On top of a prosthesis simulator's aluminium outrigger sits a small cable lock. We need a plate round it that hides the edges of its sunken foot and spreads the screws' pressure.

Take the origin on the outrigger's top face, midway between the lock's two M2 screws, which stand at x = ±24. Their heads are 4 mm across. The lock's body rises through the face from x = -12 to 19 and is 8 mm wide. Its foot lies flush with the face, 8 mm wide, with round ends that reach x = ±28. The flat top runs from x = -36 to 38 and is 15 mm wide; a slight overhang at the sides does no harm.

A thumb-worked yoke slides 4 mm along the body, with its lower edges 1.7 mm above the face. It mustn't rub. Cable pull tips the lock and lifts one of its ends, with about 23 N at that screw. Sleeves and fingers brush past. Make 200 a year.

The yoke decides the thickness: a 1.5 mm sheet leaves 0.2 mm under its edges. Aluminium 5052-H32 is stiff enough for 23 N at a screw, and it takes the black anodising. The part is flat, so laser cutting makes it without a tool.

The window is 31.6 × 8.6 mm, which gives 0.3 mm all round the lock's body. The screw holes are 2.4 mm. Between the front one and the window there is 3.5 mm of metal.

Two shallow arcs form the outline, 18.5 mm across at the middle and about 67 mm long. It stays on the flat at both ends and overhangs by 1.75 mm at each side. Its tips have a 2 mm radius, so they don't catch a sleeve. But that radius doesn't blunt the outline's upper and lower edges, which the laser leaves square and sharp where fingers brush past. So both are rounded by 0.3 mm all round, on an abrasive wheel before anodising.

The model, in FreeCAD:

```python
"""Lock cover."""

import math

import FreeCAD as App
import Part
from FreeCAD import Vector

LOCK_W = 8
LOCK_ENDS = (-12, 19)
LOCK_SCREW_X = 24
LOCK_SCREW_D = 2
COVER_L, COVER_W, COVER_T = 68, 18.5, 1.5
COVER_EDGE_R = 0.3  # fingers brush past the outline


def cover_outline():
    # two shallow arcs that would meet at x = +-half_l, with the tips rounded
    half_l, half_w, tip_r = COVER_L / 2 + 2, COVER_W / 2, 2
    arc_r = (half_l**2 + half_w**2) / (2 * half_w)
    drop = arc_r - half_w  # from the x axis to the centre of the upper arc
    tip_x = math.sqrt((arc_r - tip_r) ** 2 - drop**2)

    # where the tip rounding runs into the arcs
    x = tip_x * arc_r / (arc_r - tip_r)
    y = drop * tip_r / (arc_r - tip_r)

    edges = [
        Part.Arc(Vector(-x, y, 0), Vector(0, half_w, 0), Vector(x, y, 0)).toShape(),
        Part.Arc(Vector(x, y, 0), Vector(tip_x + tip_r, 0, 0), Vector(x, -y, 0)).toShape(),
        Part.Arc(Vector(x, -y, 0), Vector(0, -half_w, 0), Vector(-x, -y, 0)).toShape(),
        Part.Arc(Vector(-x, -y, 0), Vector(-tip_x - tip_r, 0, 0), Vector(-x, y, 0)).toShape(),
    ]
    return Part.Face(Part.Wire(edges))


cover = cover_outline().extrude(Vector(0, 0, COVER_T))

# the curved edges are the top and bottom outlines
cover = cover.makeFillet(COVER_EDGE_R, [e for e in cover.Edges if isinstance(e.Curve, Part.Circle)])

window_l = LOCK_ENDS[1] - LOCK_ENDS[0] + 0.6
window_w = LOCK_W + 0.6
openings = [
    Part.makeBox(
        window_l,
        window_w,
        COVER_T + 2,
        Vector(sum(LOCK_ENDS) / 2 - window_l / 2, -window_w / 2, -1),
    )
]
for x in (-LOCK_SCREW_X, LOCK_SCREW_X):
    openings.append(Part.makeCylinder(LOCK_SCREW_D / 2 + 0.2, COVER_T + 2, Vector(x, 0, -1)))

result = cover.cut(openings)
Part.show(result)
```
